Behind the cover of a busway switch, this part turns with the handle, 26 degrees each way from level, drives the mechanism and bars the cover unless the switch is OFF; 3,000 a year, indoors. From the handle's axis, seen from the front, it takes a 10 mm pivot pin, two 6 mm spigots 15 mm above and below that bring up to 16.4 N·m, and 50 mm below, with the handle level, a 10 mm driving pin that meets 338 N about 24 mm behind it. A fixed 15 mm bush 66.5 mm below must stop it at both ends, and a fixed tab, 8 to 58 mm above the axis with its edge 47 mm to the left, must be free at OFF (26 degrees clockwise) but overlapped from about 3 degrees on, while a latch 57.6 mm to the left stays untouched.

All four jobs lie in one plane, so one flat plate can do them: 4 mm mild steel, laser-cut, with no bends. It is zinc-plated after the driving pin is welded in.

A 24 mm radius hub holds the pivot and the spigots. Each spigot brings 16.4 / 0.03 = 547 N, or 547 / (6 x 2.2) = 41 MPa on its hole.

The lower sector reaches 69 mm and carries the driving pin. A long curved notch in its rim, 10.6 mm deep, lets the bush pass, and its two ends are the stops. The driving pin's load acts behind the plate and twists the plate most across the lower spigot's hole, where 29 mm of width is left: 3 x 338 x 24 / (29 x 4²) = 52 MPa.

The upper left sector is the interlock. Its 56 mm radius passes the latch by 1.6 mm. At OFF its corner is 45.3 mm left of the axis, 1.7 mm short of the tab; 3 degrees later it begins to slip behind.

CAD program (CadQuery, mm):

```python
"""Drive bracket. As it lies with the handle level; front face at z = 0."""

from math import cos, degrees, radians, sin
import cadquery as cq

THROW = 26
PIVOT_D = 10
SCREW_AT = 15
STOP_AT = 66.5
PLAY, FLOAT = 0.2, 0.6                      # of a pin in a cut hole; between bent or welded pieces
DRIVE_T = 4
HUB_R = 24
STOP_D = 15
SPIGOT_D = 6
STOP_SECTOR, LOCK_SECTOR = (69, 229, 311), (56, 128, 170)     # radius, from, to
FORK_D = 10
FORK_AT = 50


def polar(r, angle):
    return r * cos(radians(angle)), r * sin(radians(angle))


def sector(r, start, end):
    """A slice of a disc."""
    return (
        cq.Workplane("XY")
        .lineTo(*polar(r, start))
        .threePointArc(polar(r, (start + end) / 2), polar(r, end))
        .close()
        .extrude(-DRIVE_T)
    )


def arc_slot(r, middle, swing, pin):
    """For a fixed pin that it passes freely and meets at either end of a swing."""
    swing -= degrees(FLOAT / r)
    start, end = middle - swing, middle + swing
    inner, outer = r - pin / 2 - FLOAT, r + pin / 2 + FLOAT
    return (
        cq.Workplane("XY")
        .moveTo(*polar(inner, start))
        .threePointArc(polar(inner, middle), polar(inner, end))
        .tangentArcPoint(polar(outer, end), relative=False)
        .threePointArc(polar(outer, middle), polar(outer, start))
        .tangentArcPoint(polar(inner, start), relative=False)
        .close()
        .extrude(-DRIVE_T)
    )


bracket = (
    cq.Workplane("XY")
    .circle(HUB_R)
    .extrude(-DRIVE_T)
    .union(sector(*LOCK_SECTOR))        # passes behind the end wall's tab
    .union(sector(*STOP_SECTOR))
    .cut(arc_slot(STOP_AT, 270, THROW, STOP_D))
)
bracket = bracket.pushPoints([(0, 0)]).hole(PIVOT_D + PLAY)
bracket = bracket.pushPoints([(0, -FORK_AT)]).hole(FORK_D + PLAY)
bracket = bracket.pushPoints([(0, -SCREW_AT), (0, SCREW_AT)]).hole(SPIGOT_D + PLAY)

result = bracket
```
